This part joins a ball nut to the hollow rod of an electric cylinder and guides both in the barrel. Datum is its rear face, where the nut's flange sits with four M4 screws on a Ø38 circle. The nut's body, Ø28, reaches 21 mm in. The rod has a Ø28 pilot 3.5 mm long, then an M30 × 1 thread, and a Ø32 shoulder 12.5 mm from its end. The barrel's bore is 54 mm. Two keys, 19 × 8 × 7.5 mm, must stand out to 30.5 mm from the axis, at 60° and 240°, greased through a port in the barrel. It also carries two guide strips 5.6 × 1.5 mm, two magnets Ø8 × 3 at 0° and 180°, and in front a buffer with a 36.1 mm bore. Thrust is 4 kN either way and torque 3.8 N·m, at up to 555 mm/s. 600 a year.

Nut and rod must run on one axis, so a single Ø28 bore, 24.5 mm deep, centres both. Bore, thread and outer grooves are turned in one chucking. The part moves with the rod, so it is 6061-T6.

The body is Ø53.2, 0.4 mm clear of the barrel all round. Apart from the keys, only the guide strips touch: their groove's floor is Ø50.9, which brings them to Ø53.9. The body is 22 mm long, enough for the 19 mm keys.

The key pockets are milled with their floor 23 mm from the axis, so the keys stand at 30.5 mm. The magnets sit at the same depth, 0.6 mm below the surface. A groove 2 mm wide leads grease round to both keys.

A Ø36 neck, 12 mm long, holds the rod's thread and centres the buffer. At its thinnest, over the thread's relief, 292 mm² carry 4 kN at 14 MPa. The M4 threads are 12 mm deep, three diameters, for 1 kN each.

The model, in build123d:

```python
"""Piston."""

import math
from build123d import *

LEAD_IN = 0.5
PITCH = {3: 0.5, 4: 0.7, 5: 0.8, 6: 1.0, 8: 1.25, 10: 1.5}
TAP_DRILL = {3: 2.5, 4: 3.3, 5: 4.2, 6: 5.0, 8: 6.8, 10: 8.5}
DRILL_POINT = 0.3  # in diameters
GLUE_PLAY = 0.1
BARREL_BORE = 54
KEY_TURNS = (60, 240)
NUT_D = 28
NUT_PCD = 38
NUT_SCREW = 4
PISTON_D, PISTON_L, PISTON_NECK_D, PISTON_NECK_H, PISTON_TAP_DEPTH = 53.2, 22, 36, 12, 12
PISTON_SEAT_H, PISTON_RELIEF_D = 24.5, 30.4  # one bore centres both nut and rod
BAND_AT = 2
BAND_W = 6
BAND_T = 1.5
BAND_PLAY = 0.1
GREASE_GROOVE_AT, GREASE_GROOVE_W, GREASE_GROOVE_D = 9, 2, 50  # leads round to both keys
KEY_W, KEY_L, KEY_H, KEY_R, KEY_FLOOR, KEY_AT = 8, 19, 7.5, 2, 23, PISTON_L / 2
MAGNET_D = 8
MAGNET_FLOOR = 23
MAGNET_AT = 16.5
ROD_THREAD = 30
ROD_RELIEF_W = 1.5


def turn(x, y, angle):
    """The point (x, y) turned about the origin."""
    a = math.radians(angle)
    return x * math.cos(a) - y * math.sin(a), x * math.sin(a) + y * math.cos(a)


def polar(d, angles):
    return [turn(d / 2, 0, a) for a in angles]


def oblong(w, h, r):
    return [(x * w / 2, y * h / 2, r) for x, y in ((1, -1), (1, 1), (-1, 1), (-1, -1))]


NUT_HOLES = polar(NUT_PCD, (45, 135, 225, 315))
UP = (Align.CENTER, Align.CENTER, Align.MIN)
DOWN = (Align.CENTER, Align.CENTER, Align.MAX)


def outline(corners, plane=Plane.XY):
    """A sketch through corners (x, y), or (x, y, radius) where they are rounded."""
    with BuildSketch(plane) as sketch:
        Polygon(*[c[:2] for c in corners], align=None)
        for x, y, *radius in corners:
            if radius and radius[0]:
                fillet(sketch.vertices().sort_by_distance((x, y, 0))[0], radius[0])
    return sketch.sketch


def chamfered(profile):
    """The (diameter, z) points of a profile whose corners may have a chamfer as their third size."""
    points = []
    for before, (d, z, *size), after in zip(profile[-1:] + profile[:-1], profile, profile[1:] + profile[:1]):
        for other in (before, after) if size else ():
            share = size[0] / math.hypot((other[0] - d) / 2, other[1] - z)
            points.append((d + (other[0] - d) * share, z + (other[1] - z) * share))
        points += [] if size else [(d, z)]
    return points


def half_section(profile):
    return outline([(d / 2, z) for d, z in chamfered(profile)], Plane.XZ)


def drill_depth(size, depth):
    return depth + 3 * PITCH[size]


def blind_hole(d, depth):
    """Drills down from the current locations, and leaves the drill's point."""
    with BuildPart(mode=Mode.PRIVATE) as hole:
        revolve(half_section([(0, 0), (0, -depth - DRILL_POINT * d), (d, -depth), (d, 0)]), Axis.Z)
    add(hole.part, mode=Mode.SUBTRACT)


def tapped_hole(size, depth):
    Cylinder(size / 2, depth, align=DOWN, mode=Mode.SUBTRACT)
    blind_hole(TAP_DRILL[size], drill_depth(size, depth))


BAND_ROOT_D = BARREL_BORE - BAND_PLAY - 2 * BAND_T
PISTON_TOP = PISTON_L + PISTON_NECK_H
PISTON_PROFILE = [(NUT_D, 0, LEAD_IN), (PISTON_D, 0, LEAD_IN), (PISTON_D, BAND_AT), (BAND_ROOT_D, BAND_AT), (BAND_ROOT_D, BAND_AT + BAND_W), (PISTON_D, BAND_AT + BAND_W),
                  (PISTON_D, GREASE_GROOVE_AT), (GREASE_GROOVE_D, GREASE_GROOVE_AT), (GREASE_GROOVE_D, GREASE_GROOVE_AT + GREASE_GROOVE_W), (PISTON_D, GREASE_GROOVE_AT + GREASE_GROOVE_W),
                  (PISTON_D, PISTON_L, LEAD_IN), (PISTON_NECK_D, PISTON_L), (PISTON_NECK_D, PISTON_TOP, LEAD_IN), (ROD_THREAD, PISTON_TOP),
                  (ROD_THREAD, PISTON_SEAT_H + ROD_RELIEF_W), (PISTON_RELIEF_D, PISTON_SEAT_H + ROD_RELIEF_W), (PISTON_RELIEF_D, PISTON_SEAT_H), (NUT_D, PISTON_SEAT_H)]
KEY_SEAT = oblong(KEY_L, KEY_W, KEY_R)
KEY_SEATS = [Rot(0, 0, a) * Pos(KEY_FLOOR, 0, KEY_AT) * Rot(0, 90, 0) for a in KEY_TURNS]
MAGNET_SEATS = [Rot(0, 0, a) * Pos(MAGNET_FLOOR, 0, MAGNET_AT) * Rot(0, 90, 0) for a in (0, 180)]

with BuildPart() as piston:
    revolve(half_section(PISTON_PROFILE), Axis.Z)
    with Locations(*[Pos(x, y) * Rot(180, 0, 0) for x, y in NUT_HOLES]):
        tapped_hole(NUT_SCREW, PISTON_TAP_DEPTH)
    for seat in KEY_SEATS:
        extrude(outline(KEY_SEAT, Plane(seat)), KEY_H, mode=Mode.SUBTRACT)
    with Locations(*MAGNET_SEATS):
        Cylinder((MAGNET_D + GLUE_PLAY) / 2, PISTON_D / 2, align=UP, mode=Mode.SUBTRACT)

result = piston.part
```
